Two copper charging contacts, live at up to 59 V and 30 A, stand on a vehicle's steel plate, and this part insulates and carries them. From its centre, the contacts lie 26 to each side. Each is 32 across, with a 12 mm shank pointing down and two M3 threads in its underside, 11 before and behind the shank. The steel plate has a 38 mm window under each contact and two M4 threads on the centreline, 15 before and behind. The opening above is 100 x 62, with its centre 2 behind. A charger's arm presses each contact with up to 100 N, and a bad touch can draw an arc. 300 a year.

An arc would melt a common thermoplastic and let a contact sink, so I choose phenolic laminate, which chars but doesn't melt. It comes as sheet, and a flat block needs only routing and drilling, with no tool to pay for.

The block is 92 x 46 x 8. It stands 4 proud of the contacts at the ends and 7 at the sides, and passes through the opening above.

Two 12.2 mm holes let the shanks through to their leads below. Beside each, two 3.4 mm holes take screws from underneath into the copper. Their live heads stay about 5 clear of the window's steel edge.

The two M4 screws that hold the block touch the frame, so they sit on the centreline between the contacts, where about 10 mm separates their heads from the copper.

CAD program (CadQuery, mm):

```python
"""Contact block, drawn at its place along the vehicle: the origin lies 437 before the block's centre, level with its underside, and +y points to the rear."""

from math import cos, radians, sin
import cadquery as cq

CLEAR = {3: 3.4, 4: 4.5, 5: 5.5, 6: 6.6, 8: 9}  # clearance holes


def ring_of(radius, count, start=0, about=(0, 0)):
    turns = [radians(start + 360 * k / count) for k in range(count)]
    return [(about[0] + radius * cos(a), about[1] + radius * sin(a)) for a in turns]


PORT_BOLTS = [(0, 422), (0, 452)]
CONTACTS = [(-26, 437), (26, 437)]
CONTACT_BLOCK = (92, 46, 8)
CONTACT_SHANK = (12, 20)
CONTACT_BOLTS = ring_of(11, 2, 90)
CONTACT_SPOTS = [(cx + x, cy + y) for cx, cy in CONTACTS for x, y in CONTACT_BOLTS]
CONTACT_BLOCK_HOLES = {CLEAR[3]: CONTACT_SPOTS, CLEAR[4]: PORT_BOLTS, CONTACT_SHANK[0] + 0.2: CONTACTS}


p = (
    cq.Workplane("XY")
    .center(0, CONTACTS[0][1])
    .box(*CONTACT_BLOCK, centered=(True, True, False))
    .edges("|Z")
    .fillet(6)
)
for d, points in CONTACT_BLOCK_HOLES.items():
    p = p.cut(cq.Workplane("XY").pushPoints(points).circle(d / 2).extrude(CONTACT_BLOCK[2]))

result = p
```
